Oil leaving a shock's damper for its reservoir passes a 3 mm hole, and this needle throttles it. Heights are from that hole's upper edge. The oil cavity's roof is at 3.5 mm; above it the housing is threaded M7 × 0.5 up to 14 mm, then bored 5 mm from 17.5 to 25, where it ends in open air. A knob with a 4.5 mm bore, 8 mm deep, has its underside at 25.6 when the hole is shut. Two turns must open the needle by 1 mm and end at a positive stop. In the cavity a coil spring leaves 8.9 mm of diameter free. Pressure reaches 75 bar, and the needle must not be able to blow out. Make 400 a year.

At 75 bar, the oil pushes on the 5 mm stem with 147 N, towards the rider. I therefore put the needle in from the oil side and give it an 8 mm collar, too large for the thread. The collar meets the cavity's roof after 1 mm of opening, so one feature is both the stop and the safeguard. It also passes inside the 8.9 mm spring.

The point has a 60° angle and a 1.2 mm tip, and closes on the edge of the 3 mm hole. About 8 mm of M7 × 0.5 thread moves it 0.5 mm a turn.

The stem is 4.94 mm, with a groove for a 1 mm O-ring that stays in the 5 mm bore at both ends of travel. Its top is knurled to 4.58 mm for the knob, and slotted so that a screwdriver can draw the needle up during assembly. Turned 303 stainless gives a fine sealing surface that doesn't rust.

CAD program (CadQuery, mm):

```python
"""Compression needle. From the knob's underside. It goes in from the oil side, and a screwdriver turns it from above; its collar is the open stop, and keeps it from blowing out."""

from math import radians, tan
import cadquery as cq

RUN = 0.06
PRESS = 0.04
NEEDLE_THREAD = (7, 0.5)
GLAND = {1: (0.8, 1.5), 1.5: (1.2, 2), 2: (1.6, 2.65), 2.5: (2, 3.15)}  # O-ring cord: depth and width of its groove
HEAD_Z = 407
BRIDGE_AT = 22
DOME_H = 18
CAVITY_TOP = 18.5
NEEDLE_TAP = 29
STEM_BORE = 5
DOME_TOP = BRIDGE_AT + DOME_H
CAN_L = 125
CAN_WALL = 21.5
CAN_Z = HEAD_Z + BRIDGE_AT - CAN_L
STEM_H = 14.5
VALVE_Z = CAN_Z + CAN_L - CAN_WALL
COMPRESSION_CLICKS = (5, 5, 10)
DRIVER_SLOT = 1.5
KNOB_D = 18
KNOB_BORE = 4.5
KNOB_SEAT = 8
STEM_SEAL = 5
KNOB_GAP, FINE_RELIEF, STOP_D, STOP_T = 0.6, 1.1, 8, 1.2  # the gap stays under a knob when its needle is shut
ORIFICE = 3
TIP_D = 1.2
TIP_ANGLE = 30
KNOB_IN, KNOB_ALL = (n / COMPRESSION_CLICKS[0] * NEEDLE_THREAD[1] for n in COMPRESSION_CLICKS[1:])
KNOB_OUT = KNOB_ALL - KNOB_IN
KNOB_Z = HEAD_Z + DOME_TOP + KNOB_IN + KNOB_GAP
NEEDLE_COLLAR = HEAD_Z + CAVITY_TOP - KNOB_OUT - KNOB_Z
NEEDLE_START = HEAD_Z + NEEDLE_TAP - 4 * NEEDLE_THREAD[1] - KNOB_Z


def section(*corners):
    """A half section to revolve. Each corner is (diameter, z)."""
    return cq.Workplane("XZ").polyline([(d / 2, z) for d, z in corners]).close()


def band(inner, outer, z, width):
    return cq.Workplane("XY", origin=(0, 0, z)).circle(outer / 2).circle(inner / 2).extrude(width)


def root(thread):
    """Diameter of the relief behind a male thread."""
    return round(thread[0] - 1.4 * thread[1], 1)


def taper(d):
    """Length of a needle's point, from its tip to diameter d."""
    return (d - TIP_D) / 2 / tan(radians(TIP_ANGLE))


land, knurl, d, low = STEM_BORE - RUN, KNOB_BORE + 2 * PRESS, NEEDLE_THREAD[0], NEEDLE_COLLAR - STOP_T
tip = VALVE_Z + STEM_H + KNOB_IN - taper(ORIFICE) - KNOB_Z
needle = (
    section((0, tip), (TIP_D, tip), (TIP_D + 2 * (low - tip) * tan(radians(TIP_ANGLE)), low), (STOP_D, low), (STOP_D, NEEDLE_COLLAR), (d, NEEDLE_COLLAR),
            (d, NEEDLE_START), (land, NEEDLE_START + 1), (land, 0), (knurl, 0), (knurl, KNOB_SEAT), (0, KNOB_SEAT))
    .revolve(360, (0, 0, 0), (0, 1, 0))
    .faces(">Z").edges().chamfer(0.4)
    .cut(band(STEM_BORE - 2 * GLAND[1][0], STEM_BORE, -STEM_SEAL, GLAND[1][1]))
    .cut(band(root(NEEDLE_THREAD), STOP_D, NEEDLE_COLLAR, FINE_RELIEF))
    .cut(cq.Workplane("XY", origin=(0, 0, KNOB_SEAT)).box(KNOB_D, DRIVER_SLOT, 2 * DRIVER_SLOT))
)

result = needle
```
